A servo bay in the tapering rear body of a target aircraft needs a removable cover that continues the body's shape. The opening is 329.5 mm long. Heights are from its level lower edges. At the front the body is 215 mm wide and 102 mm high, with a flat top 69 mm wide and upright sides to 38 mm. At the rear these are 188, 82, 32 and 22 mm. Quarter ellipses join top and sides, and all lines run straight from front to rear.

Frame flanges reach 22 mm into the opening at the front and 20 mm at the rear. Along each side a longeron backs the first 19 mm above the edge. The cover sees air loads at 370 km/h and showers, and comes off often with a screwdriver. We build 1,200 a year.

Because the section tapers along the length, parallel rolls or a single fold can't give this shape, and bending it stroke by stroke along converging lines is slow and uneven. A 1 mm blank of 6061-T4 is stretched over a punch, then trimmed and pierced. At 1,200 a year one punch is a modest tool, and the sheet needs no ribs of its own, since frames and longerons back all four edges.

The cover is 328 mm long, which leaves 1 mm to the sheet in front and 0.5 mm behind. Its lower edges stop 0.5 mm above the sheets below. If they stood on those sheets, paint or a slightly long trim would lift its holes off their mates, where the screws have only 0.35 mm all round.

It is held by 20 M3 screws in 3.7 mm holes: six over each frame and four along each side, 82 mm apart. The rows lie 8.5 to 10 mm in from the edges, over the middle of the frame flanges' supporting width and well inside the longerons. Screws rather than rivets let the operator reach the servo. Sheet-metal screws don't suit a cover that comes off often: the frames and longerons are 1 mm aluminium, which holds less than one turn of a 3.5 mm screw's 1.3 mm pitch, and such threads would strip. So the screws turn in anchor nuts. We ask the designer of the frames and longerons for M3 anchor nuts, riveted flush behind all 20 holes, and for holes of 3.4 mm there instead of the 2.7 mm pilot holes. The model below shows the cover alone, without the anchor nuts.

The part in build123d (millimetres):

```python
"""Rear deck. x runs to port, y aft and z up; the lower edges lie at z = -24.5, the front edge at y = 2637."""

import math
from build123d import *

PORT, STARBOARD = SIDES = (1, -1)
SKIN = 1
RIVET_HOLE = 3.3
SCREW_CLEAR = 3.7  # M3, into anchor nuts on the frames and longerons
LOWER_LINES = [(455, 116, -196, -70), (830, 127, -216, -80), (1170, 131, -224, -80), (1490, 131, -232, -80), (2325, 120, -252, -80), (2965, 94, -224, -80), (3535, 34, -150, -95)]
DECK_LINES = [(1490, 116, 104, 88), (1780, 109, 100, 80), (2325, 96, 52, 28), (2965, 57, 16, -3), (3535, -17, 10, -34)]
KEEL_FLAT = 20  # half width of the flat belly
DECK_LINE = -25  # upper edge of the sheets below
EDGE_GAP = 0.5  # keeps the cover off them
REAR_DECK_Y = (2637, 2965)
FRAME_Y = {"front": 1800, "middle": 2368, "rear": 2658, "tail": 2988}
LONGERON_Y = {"front": (1570, 2322), "rear": (2328, 2938)}
HIGH = (Align.CENTER, Align.CENTER, Align.MAX)
Z = Vector(0, 0, 1)


def sin(degrees):
    return math.sin(math.radians(degrees))


def cos(degrees):
    return math.cos(math.radians(degrees))


def spread(first, last, count):
    return [first + (last - first) * k / (count - 1) for k in range(count)]


def between(rows, at):
    """The values of a table's row at a place between two of its rows."""
    a, b = next(((a, b) for a, b in zip(rows, rows[1:]) if at <= b[0]), rows[-2:])
    return [u + (v - u) * (at - a[0]) / (b[0] - a[0]) for u, v in zip(a[1:], b[1:])]


def spot(point, normal):
    """The place of a fastener: on the face that its head bears on, z out of that face."""
    return Plane(Vector(point), z_dir=Vector(normal)).location


def outward(place):
    return Plane(place).z_dir


def mirrored(places):
    flip = lambda v: Vector(-v.X, v.Y, v.Z)
    return [spot(flip(p.position), flip(outward(p))) for p in places]


def both_sides(places):
    return places + mirrored(places)


def drill(places, d=RIVET_HOLE, depth=4.6, above=1.5):
    """Holes in the piece that is being built."""
    with Locations(*[p * Pos(0, 0, above) for p in places]):
        Cylinder(d / 2, depth + above, align=HIGH, mode=Mode.SUBTRACT)


def block(x, y, z, mode=Mode.ADD):
    """A box between limits, in the piece that is being built."""
    with Locations((min(x), min(y), min(z))):
        Box(abs(x[1] - x[0]), abs(y[1] - y[0]), abs(z[1] - z[0]), align=Align.MIN, mode=mode)


def station(y, lines, inset=0):
    (half, belly, chine), (top, flat, shoulder) = between(LOWER_LINES, y), between(lines, y)
    return half - inset, top - inset, belly + inset, flat, shoulder, chine


def section(y, half, top, belly, flat, shoulder, chine):
    """Flat top, sides and belly, joined by quarter ellipses."""
    edges = []
    for s in SIDES:
        p = lambda x, z: Vector(s * x, y, z)
        way = [(p(flat, top), p(half, top), p(half, shoulder)), (p(half, shoulder), p(half, chine)), (p(half, chine), p(half, belly), p(KEEL_FLAT, belly))]
        way = [(p(-flat, top), p(flat, top)), *way] if s > 0 else [(p(-KEEL_FLAT, belly), p(KEEL_FLAT, belly)), *[w[::-1] for w in way[::-1]]]
        edges += [Edge.make_line(*w) if len(w) == 2 else Edge.make_bezier(*w, weights=[1, math.sqrt(0.5), 1]) for w in way]
    return Wire(edges)


def stations_within(y0, y1, lines):
    return [y0, *sorted({r[0] for r in LOWER_LINES + lines if min(y0, y1) < r[0] < max(y0, y1)}, reverse=y1 < y0), y1]


def hull(y0, y1, lines, inset=0):
    return Solid.make_loft([section(y, *station(y, lines, inset)) for y in stations_within(y0, y1, lines)], ruled=True)


def hull_skin(span, lines, inset, x=(-200, 200), z=(-300, 200)):
    """One sheet of the fuselage between two stations, in the piece that is being built."""
    add(hull(*span, lines, inset))
    add(hull(*span, lines, inset + SKIN), mode=Mode.SUBTRACT)
    block(x, (span[0] - 1, span[1] + 1), z, Mode.INTERSECT)


def on_hull(y, angle, lines, inset=0):
    """A place on the port side's curves: angle 0 at the flat top, 90 at the side, 180 at the belly."""

    def point(y, a):
        half, top, belly, flat, shoulder, chine = station(y, lines, inset)
        if angle <= 90:
            return Vector(flat + (half - flat) * sin(a), y, shoulder + (top - shoulder) * cos(a))
        return Vector(KEEL_FLAT + (half - KEEL_FLAT) * sin(a), y, chine + (chine - belly) * cos(a))

    return spot(point(y, angle), (point(y, angle + 0.1) - point(y, angle - 0.1)).cross(point(y + 0.1, angle) - point(y - 0.1, angle)))


def on_side(y, z, inset=0):
    a, b = (Vector(between(LOWER_LINES, at)[0] - inset, at, z) for at in (y, y + 0.1))
    return spot(a, (b - a).cross(Z))


UPPER_ANGLES = (18, 45, 72)
FRONT_FRAME, MIDDLE_FRAME, REAR_FRAME, TAIL_FRAME = FRAME_Y.values()
DECK_ROW = -16


def ring(y, angles, lines=DECK_LINES):
    return both_sides([on_hull(y, a, lines) for a in angles])


def row(ys, z):
    return both_sides([on_side(y, z) for y in ys])


REAR_DECK_SCREWS = ring(REAR_FRAME - 12, UPPER_ANGLES) + ring(TAIL_FRAME - 33, UPPER_ANGLES)
REAR_DECK_SIDE_SCREWS = row(spread(REAR_FRAME + 20, LONGERON_Y["rear"][1] - 14, 4), DECK_ROW)

with BuildPart() as deck:
    hull_skin(REAR_DECK_Y, DECK_LINES, 0, z=(DECK_LINE + EDGE_GAP, 200))
    drill(REAR_DECK_SCREWS + REAR_DECK_SIDE_SCREWS, SCREW_CLEAR)

result = deck.part
```
